This is the electronics floor of a delivery robot, 1,000 a year. It must also draw heat from a 15 W fanless computer. Origin at the robot's centre, y rearward, mm.

It lies on two frame flanges, |x| 93 to 141, under posts with M6 studs at (±110, ±63.5) and (±123, 152). Flanged units stand directly on those flanges at |x| 109 to 135, y −34 to 50. M4 screw heads, 7.6 across, lie on them at (±117, −48). The battery, 164 × 112 with its rear corner at +x cut by 14, is lowered through at (0, −20) and must go in one way round only.

M4 fixings:
- computer (−82, 100), (−18, 100), (−82, 160), (−18, 160)
- fuses (−82, 75), (−10, 75)
- resistor (−84, 54), (−48, 54)
- plug socket (±28, −87)
- battery strap (±9, 53)
- port panel (±50, 181)

M3 standoffs for the controller: x 25.5 and 96.5, y 46.5, 118 and 169.5.

Lead grommets, 14 mm: (−30, 54), (9, 76), (68, 181), (10.5, 128).

Heat and a crowded hole pattern decide this part. A flat sheet of 5052, 3 mm thick, spreads the computer's 15 W and stays bare, since paint under the computer would hinder the heat. The laser cuts outline and holes in one pass.

The battery's opening follows the pack with 1 mm of play, and 1.4 mm at the cut corner. A pack turned round meets metal at that corner.

At the sides the sheet narrows to x ±104 between y −54 and 54, which leaves 5 mm beside the units that stand on the frame, 4 mm behind them and 2.2 mm to the screw heads ahead of them. Ahead of and behind that waist it widens again, so the posts can clamp it through 6.6 mm holes.

Most M4 holes are cut to 5.4 mm for clinch nuts, because the pieces over them are screwed down from above. The computer has threads of its own and gets 4.5 mm holes for screws from below. The controller's holes take pressed standoffs.

The model, in build123d:

```python
"""Tray."""

from build123d import *

SIDES = (-1, 1)
CLEAR = {2: 2.4, 3: 3.4, 4: 4.5, 5: 5.5, 6: 6.6}
CLINCH = {3: (4.2, 6.3, 1.5), 4: (5.4, 7.9, 2), 5: (6.4, 8.7, 2), 6: (8.7, 11, 4)}  # shank, body, height


def both(x, y):
    return [(s * x, y) for s in SIDES]


def corners(x, y, about=(0, 0)):
    return [(about[0] + s * x, about[1] + e * y) for s in SIDES for e in SIDES]


POST_XY = (110, 63.5)
REAR_POST_XY = (123, 152)
POSTS = corners(*POST_XY) + both(*REAR_POST_XY)
STEEL_T = 3
WEB_GROMMETS = [(88, 153), (128, 163)]  # y and z of holes in the frame's upright webs; the tray's fourth grommet shares the second one's y
BATTERY, BATTERY_Y, BATTERY_KEY, BATTERY_PLAY = (164, 112, 175), -20, 14, 1  # BATTERY_KEY: its cut corner
STRAP_HOLES = both(9, 53)
UNIT_HOLES = both(36, 0)
FUSE_XY = (-46, 75)
RESISTOR_XY = (-66, 54)
RESISTOR_HOLES = both(18, 0)
DECK_SOCKET_Y = -87
DECK_SOCKET_HOLES = both(28, 0)
COMPUTER_XY = (-50, 130)
COMPUTER_HOLES = corners(32, 30, COMPUTER_XY)
BOARD_XY = (61, 108)
BOARD_HOLES = corners(35.5, 61.5) + both(35.5, 10)
PANEL_HOLES = both(50, 181)
TRAY_GROMMETS, GROMMET = [(-30, 54), (9, 76), (68, 181), (10.5, WEB_GROMMETS[1][0])], (11, 14, 18)  # bore, hole, lips
TRAY_UNIT_SCREWS = [(x + dx, y) for (x, y), holes in ((FUSE_XY, UNIT_HOLES), (RESISTOR_XY, RESISTOR_HOLES), ((0, DECK_SOCKET_Y), DECK_SOCKET_HOLES)) for dx, _ in holes]
TRAY_NUTS = TRAY_UNIT_SCREWS + STRAP_HOLES + PANEL_HOLES
BOARD_SCREWS = [(BOARD_XY[0] + x, BOARD_XY[1] + y) for x, y in BOARD_HOLES]


def battery_outline(play=0):
    """The cut corner lets the pack through the tray one way round only."""
    with BuildSketch() as outline:
        Rectangle(BATTERY[0] + 2 * play, BATTERY[1] + 2 * play)
        chamfer(outline.vertices().sort_by_distance(BATTERY[:2])[0], BATTERY_KEY)
        fillet(outline.vertices(), 4)
    return outline.sketch


with BuildPart() as tray:
    with BuildSketch() as outline:
        half = [(96, -96), (119, -74), (119, -54), (104, -54), (104, 54), (119, 54), (119, 138), (133, 138), (133, 162), (84, 194)]
        Polygon(*half, *[(-x, y) for x, y in half[::-1]], align=None)
        fillet(outline.vertices(), 4)
        with Locations((0, BATTERY_Y)):
            add(battery_outline(BATTERY_PLAY), mode=Mode.SUBTRACT)
        for spots, d in ((POSTS, CLEAR[6]), (TRAY_NUTS, CLINCH[4][0]), (COMPUTER_HOLES, CLEAR[4]), (BOARD_SCREWS, CLINCH[3][0]), (TRAY_GROMMETS, GROMMET[1])):
            with Locations(*spots):
                Circle(d / 2, mode=Mode.SUBTRACT)
    extrude(amount=STEEL_T)

result = tray.part
```
